The post holds a stabiliser's roll motor off its base plate. Datum: the motor axis, 48 mm from the plate's face and parallel to it.

**Motor housing.** A 37 mm rim with a 28.6 mm bore. It has three M2 threads on a 32.8 mm circle, one pointing directly away from the plate. Between them stand three lips, 1 mm high and 31.6 mm across, which should centre the joint. They stop 4.2 mm from each thread's centre. A 27.5 mm rotor turns in the bore and comes out through your part.

**Base plate.** A groove 0.6 mm deep and 4.05 mm wide, with 25 mm of straight length. Two M2 screws, 17 mm apart, come up through its middle and stand 6.6 mm above its floor.

**Room.** An arm turns 6 mm in front of the housing's rim; screw heads need 1.3 mm of that.

Leads are tied along the post. A hard landing bends it with 730 N mm, fore and aft. Dry outdoor use, low mass, 1,500 a year.

One flat piece of 4 mm 6061-T6 does this. It fits the groove and leaves 2 mm to the turning arm, or 0.7 mm over the screw heads. An M2 thread in its edge keeps 1 mm of metal on each side. It is milled from plate, tapped in a jig and anodised.

The head is a ring that matches the housing, 37 mm outside and 28.6 mm inside, so the rotor passes with 0.55 mm of air. Three recesses, 1.2 mm deep, take the lips, which centre the ring. The three screws, in 2.2 mm holes, set its angle to within about 0.4°.

A 19 mm neck widens to a 25 mm foot, which runs on 0.6 mm into the groove. The foot's threads are 7.5 mm deep.

Two 4 mm slots save mass and leave a bar between them for cable ties. The 11 mm of width left beside them sees about 25 MPa in the landing, against a yield near 275.

The model, in FreeCAD:

```python
"""Roll post, lying flat: the motor axis is Z, and the base plate's face is at y = -48.

The ring screws' heads bear on z = 0; the motor housing meets the face at z = 4.
"""

import math
import FreeCAD as App
import Part
from FreeCAD import Vector

PLATE = 4
EDGE_BREAK = 0.3
FOOT_W, NECK_W, BLEND_R = 25, 19, 4
SLOT_W, SLOT_PITCH = 4, 8.5
FOOT_SCREWS = 17  # between the foot's two screws
M2 = 2
M2_CLEAR = 2.2
FOOT_THREAD, THREAD_MOUTH = 7.5, 2.4
HOUSING, HOUSING_PLAY = 0.6, 0.05  # the foot's run into the base plate's groove, which squares it; the lips' play across the ring's recesses
POST_H, POST_FOOT, POST_FLARE, POST_SLOT = 48, 7, 12, 7
RING_SLOT_END = 16.5  # from the motor axis
CUP_D = 37
CUP_BORE = 28.6
RING_PCD = 32.8
LIP_D = 31.6
RECESS_W, RECESS_ARC, RECESS_H = 4, 92, 1.2  # for each lip, in the ring

Z = Vector(0, 0, 1)


def polar(r, angle):
    return Vector(r * math.cos(math.radians(angle)), r * math.sin(math.radians(angle)), 0)


FOOT_XS = (-FOOT_SCREWS / 2, FOOT_SCREWS / 2)
RING_ANGLES = [90 + 120 * k for k in range(3)]
LIP_ANGLES = [angle - 60 for angle in RING_ANGLES]
RING_HOLES = [polar(RING_PCD / 2, angle) for angle in RING_ANGLES]


def span_slot(x, span, width):
    """A slot along y between the two ends of span."""
    r = width / 2
    low, high = min(span), max(span)
    a, b = Vector(x + r, low + r, 0), Vector(x + r, high - r, 0)
    c, d = Vector(x - r, high - r, 0), Vector(x - r, low + r, 0)
    return Part.Face(Part.Wire([
        Part.LineSegment(a, b).toShape(),
        Part.Arc(b, Vector(x, high, 0), c).toShape(),
        Part.LineSegment(c, d).toShape(),
        Part.Arc(d, Vector(x, low, 0), a).toShape(),
    ]))


def link_outline(head_d, length, foot, flare, let_in=0):
    """A round head on a neck that flares to a foot, length away along -y; let_in runs it on into the base plate's groove."""
    neck_x, foot_x = NECK_W / 2, FOOT_W / 2
    blend_x = neck_x + BLEND_R

    # blend between the head and the neck
    head_y = -math.sqrt((head_d / 2 + BLEND_R) ** 2 - blend_x ** 2)
    head_turn = math.atan2(-head_y, blend_x)

    # blend between the neck and the flare
    flare_turn = math.atan2(foot_x - neck_x, flare - foot)
    flare_y = flare - length + BLEND_R * math.tan(flare_turn / 2)

    def blend(side, y, turn):
        """The point of a blend that is turn on from the neck."""
        return Vector(side * (blend_x - BLEND_R * math.cos(turn)), y + BLEND_R * math.sin(turn), 0)

    sides, heads, toes = [], [], []
    for side in (1, -1):
        head = blend(side, head_y, head_turn)
        neck_top = blend(side, head_y, 0)
        neck_end = blend(side, flare_y, 0)
        flare_start = blend(side, flare_y, -flare_turn)
        heel = Vector(side * foot_x, foot - length, 0)
        toe = Vector(side * foot_x, -length - let_in, 0)
        sides.append([
            Part.Arc(head, blend(side, head_y, head_turn / 2), neck_top).toShape(),
            Part.LineSegment(neck_top, neck_end).toShape(),
            Part.Arc(neck_end, blend(side, flare_y, -flare_turn / 2), flare_start).toShape(),
            Part.LineSegment(flare_start, heel).toShape(),
            Part.LineSegment(heel, toe).toShape(),
        ])
        heads.append(head)
        toes.append(toe)
    sole = Part.LineSegment(toes[0], toes[1]).toShape()
    crown = Part.Arc(heads[1], Vector(0, head_d / 2, 0), heads[0]).toShape()
    return Part.Face(Part.Wire(sides[0] + [sole] + sides[1][::-1] + [crown]))


def recess_outline():
    """The ring's recess for one lip of the motor housing, about +x; it is open to the bore."""
    r = (LIP_D + HOUSING_PLAY - RECESS_W) / 2
    w = RECESS_W / 2
    end = RECESS_ARC / 2
    return Part.Face(Part.Wire([
        Part.Arc(polar(r + w, -end), polar(r + w, 0), polar(r + w, end)).toShape(),
        Part.Arc(polar(r + w, end), polar(r, end) + polar(w, end + 90), polar(r - w, end)).toShape(),
        Part.Arc(polar(r - w, end), polar(r - w, 0), polar(r - w, -end)).toShape(),
        Part.Arc(polar(r - w, -end), polar(r, -end) + polar(w, -end - 90), polar(r + w, -end)).toShape(),
    ]))


def face_edges(part):
    """The edges of a plate's two faces."""
    return [e for e in part.Edges if abs(e.CenterOfMass.z - PLATE / 2) > PLATE / 2 - 0.01]


def foot_mouths(length):
    """The mouths of the two tapped holes in a link's foot, which looks along -y."""
    return [Vector(x, -length - HOUSING, PLATE / 2) for x in FOOT_XS]


length = POST_H

link = link_outline(CUP_D, length, POST_FOOT, POST_FLARE, HOUSING).extrude(Z * PLATE)
openings = [Part.makeCylinder(CUP_BORE / 2, PLATE)]
for x in (-SLOT_PITCH / 2, SLOT_PITCH / 2):
    openings.append(span_slot(x, (-RING_SLOT_END, POST_SLOT - length), SLOT_W).extrude(Z * PLATE))
link = link.cut(openings).Solids[0]
link = link.makeChamfer(EDGE_BREAK, face_edges(link))

recess = recess_outline().extrude(Z * RECESS_H).translated(Z * (PLATE - RECESS_H))
cuts = [recess.rotated(Vector(0, 0, 0), Z, angle) for angle in LIP_ANGLES]
cuts += [Part.makeCylinder(M2_CLEAR / 2, PLATE, p) for p in RING_HOLES]
link = link.cut(cuts)

for mouth in foot_mouths(length):
    link = link.cut(Part.makeCylinder(M2 / 2, FOOT_THREAD, mouth, Vector(0, 1, 0)))
    link = link.cut(Part.makeCone(THREAD_MOUTH / 2, 0, THREAD_MOUTH / 2, mouth, Vector(0, 1, 0)))

result = link
Part.show(result)
```
